The hub joins a 12 mm thick toothed plate to a gearmotor's output shaft and drives one track of a remote-controlled mower. Machines need two each: 600 a year.

Measure along the shaft from the plate's middle, outboard positive. The shaft is 30 mm in diameter, from a 35 mm shoulder at -30 to its end at +13.5. Its key is 8 mm wide, stands 3 mm proud and has 32 mm of straight flank. A 38 mm washer and an M10 screw in the shaft's end hold the hub against the shoulder. The gearmotor's nose ends at -34. Track horns pass outside 82 mm radius.

Torque is 154 N m rated and 210 N m peak, in both directions, with frequent reversals. The teeth must run true to the shaft. Wet grass and grit surround it.

Reversing torque decides the key. At 210 N m it carries 210 / 0.015 = 14 kN, which over 3 × 32 mm is 146 MPa on the keyway's flank. S355 takes that and can be welded to the toothed plate.

The hub is turned with a 48 mm spigot that passes through the plate and a 60 mm shoulder that the plate rests on. The shoulder squares the plate and gives weld room on both sides. Over the keyway, which reaches 18.3 mm from the axis, the spigot keeps 5.3 mm of wall at the corners.

The hub runs from -30 to +14. It stands 0.5 mm past the shaft's end, so the washer clamps the hub and not the shaft. The 30.02 mm bore and the keyway are finished after welding, so that the teeth run true. Chamfers at both ends lead it onto the shaft.

CAD program (FreeCAD, mm):

```python
"""Sprocket hub."""

import FreeCAD as App
import Part
from FreeCAD import Vector

SPROCKET_T = 12
HUB_D, HUB_SPIGOT, HUB_Z = 60, 48, (-30, 14)  # along the shaft, from the toothed plate's middle, outboard positive
DRIVE_SHAFT = 30
KEY_8 = (8, 7, 4)


def block(xs, ys, zs):
    """A block between two values of x, y and z."""
    return Part.makeBox(xs[1] - xs[0], ys[1] - ys[0], zs[1] - zs[0], Vector(xs[0], ys[0], zs[0]))


def spin(profile):
    """A profile of (r, z) revolved about z."""
    points = [Vector(r, 0, z) for r, z in profile]
    face = Part.Face(Part.makePolygon(points + points[:1]))
    return face.revolve(Vector(0, 0, 0), Vector(0, 0, 1), 360)


def hub_keyway(key, bore):
    """How far from the axis a hub's keyway reaches."""
    return bore / 2 - key[2] + key[1] + 0.3


SPROCKET_BORE = DRIVE_SHAFT + 0.02
SPROCKET_HUB = [(SPROCKET_BORE / 2 + 1, HUB_Z[0]), (SPROCKET_BORE / 2, HUB_Z[0] + 1),
                (SPROCKET_BORE / 2, HUB_Z[1] - 0.5), (SPROCKET_BORE / 2 + 0.5, HUB_Z[1]),
                (HUB_SPIGOT / 2 - 1.5, HUB_Z[1]), (HUB_SPIGOT / 2, HUB_Z[1] - 1.5),
                (HUB_SPIGOT / 2, -SPROCKET_T / 2), (HUB_D / 2, -SPROCKET_T / 2),
                (HUB_D / 2, HUB_Z[0] + 1), (HUB_D / 2 - 1, HUB_Z[0])]

part = spin(SPROCKET_HUB)
part = part.cut(block((0, hub_keyway(KEY_8, DRIVE_SHAFT)), (-KEY_8[0] / 2, KEY_8[0] / 2), HUB_Z))

result = part
Part.show(result)
```
